- Outer wall of the racking bay beside a draw-out circuit breaker; 3,000 a year, indoors.
- Datum: lower front corner on the shelf; (rearward, up) in mm. The cradle may be up to 375 high.
- M5 screws into posts: (200, 20), (200, 240), (30, 256), (30, 189).
- Bulkhead tenons 5 × 26: from 6 and from 132.4 rearward, height 70 to 96. In a short circuit the front one pushes forward with 2.2 kN.
- Cross shaft 16 mm: (165, 139). Pivot pin 8 mm: (60, 128). Pressed spring pin 3 mm: (102, 189).
- M4 column screws: (9, 122), (9, 236). Shield screws 3.5 mm: (88, 333), (168, 333). M8 earth bolt: (185, 55).
- A 3 mm terminal deck lies at height 285, back to 42.
- Lifting liner, centred at 124: 82 wide from 258.3 to 298, then 100 wide to 328. It lifts half of 45 kg.

Everything this wall carries lies in one plane, so it is a flat 3 mm S235 blank, laser-cut without a bend. The pressed pin's seat is reamed. The M8 nut is welded on before yellow passivation, so the earth bolt can be tightened from outside.

- **Bulkheads.** The slots have 0.15 mm of play. Only 5.9 mm of steel is left in front of the first one. As a clamped strip it sees 2,200 × 26 / 16 = 3.6 N·m, and gives way at 3 × 5.9² / 4 × 235 = 6.1 N·m.
- **Lifting.** Above the liner runs a strip 12 mm high and 100.6 mm long. Half of 45 kg is 221 N: 221 × 100.6 / 8 / (3 × 12² / 6) = 39 MPa.
- **Liner.** The stepped opening leaves it 0.3 mm below and at each side. If it were 82 and 100 mm wide, just as the liner is, a moulding that comes out slightly large wouldn't go in, so it is cut 82.6 and 100.6 mm wide.
- **Deck.** It rests on the plate's edge, and its rear end slides into a notch 3.2 mm high, which keeps it from lifting.
- **Shaft.** It turns in a hole of 16.2 mm.
- **Pivot pin.** Its hole is cut at 8.2 mm. One of 8.0 mm would leave the 8 mm pin no play, and the laser's tolerance and the zinc could make it tighter still.

CAD program (CadQuery, mm):

```python
"""Right plate."""

import math
import cadquery as cq

PLATE = 3  # steel plates
GAP = 0.3  # under the lifting liner and its step, and at each side
CLEAR = {2.9: 3.2, 3: 3.4, 3.5: 4, 4: 4.5, 5: 5.5, 6: 6.6, 8: 9}  # clearance holes by screw
PRESS = {3: 2.98, 4: 3.98, 5: 4.98, 6: 5.98, 8: 7.98}  # reamed seats of pressed dowel pins
PAWL_SPRING_SPAN = 23
HEIGHT, DEPTH = 340, 222
DECK_Z, DECK_T = 285, 3
DECK_TOP = DECK_Z + DECK_T
DECK_Y = (-4, 42, 66)  # front edge, floor of the notches, rear edge
FLOOR_DEPTH = 155
SIDE_FOOT = [(0, 0), (FLOOR_DEPTH, 0), (FLOOR_DEPTH, 7), (DEPTH, 7)]
SHARP_CORNERS = [(37, DECK_TOP + 0.2), (DECK_Y[1], DECK_TOP + 0.2), (DECK_Y[1], DECK_Z)]
SIDE_CROWN = [(DEPTH, 276), (182, HEIGHT), (62, HEIGHT), (37, 292), *SHARP_CORNERS, (9, DECK_Z), (9, 275), (0, 275)]
GRIP_Y = 124
GRIP_UPPER, GRIP_LOWER = (50, 298, 328), (41, 255, 298)  # half length, from z, to z
GRIP_OPENING = (GRIP_Y - 36, GRIP_Y + 36, 260, 292)
GRIP_WALL = 1.7
GRIP_SILL = GRIP_OPENING[2] - GRIP_WALL
EARTH_AT = (185, 55)  # M8 earth bolt in the right plate
BAY_POSTS = [(200, 20), (200, 240), (30, 256), (30, 189)]  # the last guides the padlock slide
SHIELD_LUGS = [(y, 333) for y in (88, 168)]
RACK_TRAVEL = 55
CROSS_AT = (165, 139)
CROSS_HUB_D = 16
CAM_PIN_AT = (162, 103)
CAM_IN = math.degrees(math.atan2(CAM_PIN_AT[1] - CROSS_AT[1], CAM_PIN_AT[0] - CROSS_AT[0]))
CAM_REACH = (CAM_PIN_AT[0] - RACK_TRAVEL - CROSS_AT[0], CAM_PIN_AT[1] - CROSS_AT[1])
CROSS_SWING = CAM_IN - math.degrees(math.atan2(CAM_REACH[1], CAM_REACH[0]))
NUT_DROP = 35
NUT_L = 20
NUT_TRAVEL = 2 * NUT_DROP * math.tan(math.radians(CROSS_SWING / 2))
NUT_AT = (CROSS_AT[0] + NUT_TRAVEL / 2, CROSS_AT[1] - NUT_DROP)
BULKHEAD_T = 5
BULKHEAD_Y = (6, NUT_AT[0] - NUT_TRAVEL - NUT_L / 2 - BULKHEAD_T)
TENON_Z = (70, 96)
ROCKER_AT = (60, 128)
PADLOCK_TRAVEL = 12
PADLOCK_PIN = (ROCKER_AT[0] + PADLOCK_TRAVEL / 2, BAY_POSTS[3][1])
PADLOCK_ANCHOR = (PADLOCK_PIN[0] + 13 + PAWL_SPRING_SPAN, PADLOCK_PIN[1])  # the fixed pin of the return spring
COLUMN_SCREWS = [(9, 122), (9, 236)]
JOURNAL_D = 8


def is_rounded(edge):
    at = edge.Center()
    return all(math.dist((at.x, at.y), corner) > 0.01 for corner in SHARP_CORNERS)


def grip_window(bottom=GRIP_SILL - GAP, step=GRIP_UPPER[1] - GAP):
    upper, lower, top = GRIP_UPPER[0] + GAP, GRIP_LOWER[0] + GAP, GRIP_UPPER[2]
    points = [(GRIP_Y + u, z) for u, z in ((-lower, bottom), (lower, bottom), (lower, step), (upper, step), (upper, top), (-upper, top), (-upper, step), (-lower, step))]
    return cq.Workplane("XY").polyline(points).close().extrude(PLATE).edges("|Z").fillet(2)


plate = (
    cq.Workplane("XY")
    .polyline(SIDE_FOOT + SIDE_CROWN)
    .close()
    .extrude(PLATE)
    .edges("|Z")
    .filter(is_rounded)
    .fillet(1.5)
    .cut(grip_window())
)

tenons = [(y + BULKHEAD_T / 2, sum(TENON_Z) / 2) for y in BULKHEAD_Y]

result = (
    plate.faces(">Z")
    .workplane(origin=(0, 0, 0))
    .pushPoints(tenons)
    .rect(BULKHEAD_T + 0.15, TENON_Z[1] - TENON_Z[0] + 0.15)
    .cutThruAll()
    .pushPoints(BAY_POSTS)
    .hole(CLEAR[5])
    .pushPoints([ROCKER_AT])
    .hole(JOURNAL_D + 0.2)
    .pushPoints([CROSS_AT])
    .hole(CROSS_HUB_D + 0.2)
    .pushPoints(COLUMN_SCREWS)
    .hole(CLEAR[4])
    .pushPoints(SHIELD_LUGS)
    .hole(CLEAR[3.5])
    .pushPoints([EARTH_AT])
    .hole(CLEAR[8])
    .pushPoints([PADLOCK_ANCHOR])
    .hole(PRESS[3])
)
```
